- Job: front, floor and tail of a bomb disposal robot's closed body. Keeps out rain and salted spray; takes bumps from a 131 kg vehicle.
- Datum: x from the centreline, y rearward from the middle axle, z up from the ground (mm).
- Two flat aluminium side plates, inner faces at x ±182. The shell's outside follows their corners (y, z): (−250, 321), (−413, 250), (−413, 137), (560, 137), (560, 438).
- Nose guard: M8 screws at (x, z) (±167, 163) and (0, 232).
- Tail, at (x, z): six 16 mm connectors, z 408, x 10 to 150 every 28; three 22 mm panel devices, z 390, x −60, −105, −150; M40 vent (−70, 190); M6 bumper screws (±166, 317 and 359); M4 screws into the radio's own threads, (25, 323) and (115, 237).
- Floor: M12 × 1.5 plastic drains at x 0, y −200 and 525.
- Screws go in from outside, with no hand inside.
- 40 a year.

The shell has to be tight along more than 1.5 m of profile, so the fewer joints the better. I make slope, nose, floor and tail from one strip with three bends. The long seams left are those to the side plates.

The sheet is 4 mm aluminium 5052-H32. It welds to the aluminium sides, stands salt and folds without cracking at a 5 mm inside radius. The strip is 364 mm wide, so it drops between the side plates.

The large openings are cut flat before folding; the nuts' holes are drilled and the drains' tapped. Where screws come from outside, the holes suit clinch nuts pressed in from within: 10.5 mm for M8 at the nose, 8.7 mm for M6 at the bumper. Nobody then has to hold a nut inside a closed hull. The radio has its own threads, so its screws get plain 4.5 mm holes. With bare screws these two holes leak: spray creeps under the screw's head and out between wall and radio. So each of the two screws gets a bonded M4 sealing washer under its head. The washer is 1 mm thick, so an M4 × 10 screw still reaches 5 mm into the radio. The clinch nuts are open behind, so their screws go in with thread-locker, which also seals the thread.

The drains screw straight into the floor. At 1.5 mm pitch, 4 mm of sheet gives 2.7 turns, enough for a light plastic fitting.

The model, in CadQuery:

```python
"""Hull pan. Slope, nose, floor and tail, folded from one strip."""

import math

import cadquery as cq

HULL_W, WALL, HULL_BEND = 372, 4, 5
FLOOR_Z, NOSE_Z, DECK_Z, BOX_Z = 137, 250, 321, 438
NOSE_Y = -413
DECK_Y = -250
TAIL_Y = 560
INNER_X = HULL_W / 2 - WALL
BREATHER_D = 12
DRAIN_Y = (-200, 525)
NOSE_BOLT_X = 167
GUARD_LOW_Z = 163
STAY_Z = 232
GUARD_Z = 338
FOOT_PITCH = 42
BUMPER_X = 166
RADIO, RADIO_AT = (110, 70, 36), (70, 280)
PANEL_X, PANEL_Z, PANEL_HOLE = (-60, -105, -150), 390, 22.3  # stop button, key switch, charging socket
SOCKET_X = [150 - 28 * k for k in range(6)]
SOCKET_Z = 408
SOCKET_D = 16
AIR_VENT_D = 40
AIR_INLET = (-70, 190)
CLEAR = {3: 3.4, 4: 4.5, 5: 5.5, 6: 6.6, 8: 9, 10: 11, 16: 16.5, 40: 40.5}
CLINCH = {4: (5.4, 7.9, 2), 6: (8.7, 11, 4), 8: (10.5, 12.7, 5.5)}  # hole, body, height


def unit_holes(size):
    """An electrical unit is screwed down by a tab at two opposite corners."""
    return [(k * (size[0] / 2 - 10), -k * (size[1] / 2 + 8)) for k in (-1, 1)]


fold = [(DECK_Y, DECK_Z), (NOSE_Y, NOSE_Z), (NOSE_Y, FLOOR_Z), (TAIL_Y, FLOOR_Z), (TAIL_Y, BOX_Z)]
slope = math.atan2(DECK_Z - NOSE_Z, DECK_Y - NOSE_Y)
inside = [
    (DECK_Y + WALL * math.sin(slope), DECK_Z - WALL * math.cos(slope)),
    (NOSE_Y + WALL, NOSE_Z + WALL * math.tan(slope) - WALL / math.cos(slope)),
    (NOSE_Y + WALL, FLOOR_Z + WALL),
    (TAIL_Y - WALL, FLOOR_Z + WALL),
    (TAIL_Y - WALL, BOX_Z),
]
pan = cq.Workplane("YZ").polyline(fold + inside[::-1]).close().extrude(INNER_X, both=True)
for corners, radius in ((inside[1:-1], HULL_BEND), (fold[1:-1], HULL_BEND + WALL)):
    for y, z in corners:
        pan = pan.edges("|X").edges(cq.selectors.NearestToPointSelector((0, y, z))).fillet(radius)

nose_holes = (
    cq.Workplane("XZ", origin=(0, NOSE_Y, 0))
    .pushPoints([(-NOSE_BOLT_X, GUARD_LOW_Z), (NOSE_BOLT_X, GUARD_LOW_Z), (0, STAY_Z)])
    .circle(CLINCH[8][0] / 2)
    .extrude(-WALL)
)

# the arm's sockets, the bumper's nuts, 22 mm panel switches, the radio's screws and the air inlet
tail_holes = (
    cq.Workplane("XZ", origin=(0, TAIL_Y, 0))
    .pushPoints([(x, SOCKET_Z) for x in SOCKET_X])
    .circle(SOCKET_D / 2 + 0.1)
    .pushPoints([(x, GUARD_Z + k * FOOT_PITCH / 2) for x in (-BUMPER_X, BUMPER_X) for k in (-1, 1)])
    .circle(CLINCH[6][0] / 2)
    .pushPoints([(x, PANEL_Z) for x in PANEL_X])
    .circle(PANEL_HOLE / 2)
    .pushPoints([(RADIO_AT[0] + x, RADIO_AT[1] + z) for x, z in unit_holes(RADIO)])
    .circle(CLEAR[4] / 2)  # sealed by a bonded washer under each screw's head
    .pushPoints([AIR_INLET])
    .circle(CLEAR[AIR_VENT_D] / 2)
    .extrude(WALL)
)

drains = (
    cq.Workplane("XY", origin=(0, 0, FLOOR_Z))
    .pushPoints([(0, y) for y in DRAIN_Y])
    .circle(BREATHER_D / 2)  # M12 x 1.5
    .extrude(WALL)
)

result = pan.cut(nose_holes).cut(tail_holes).cut(drains)
```
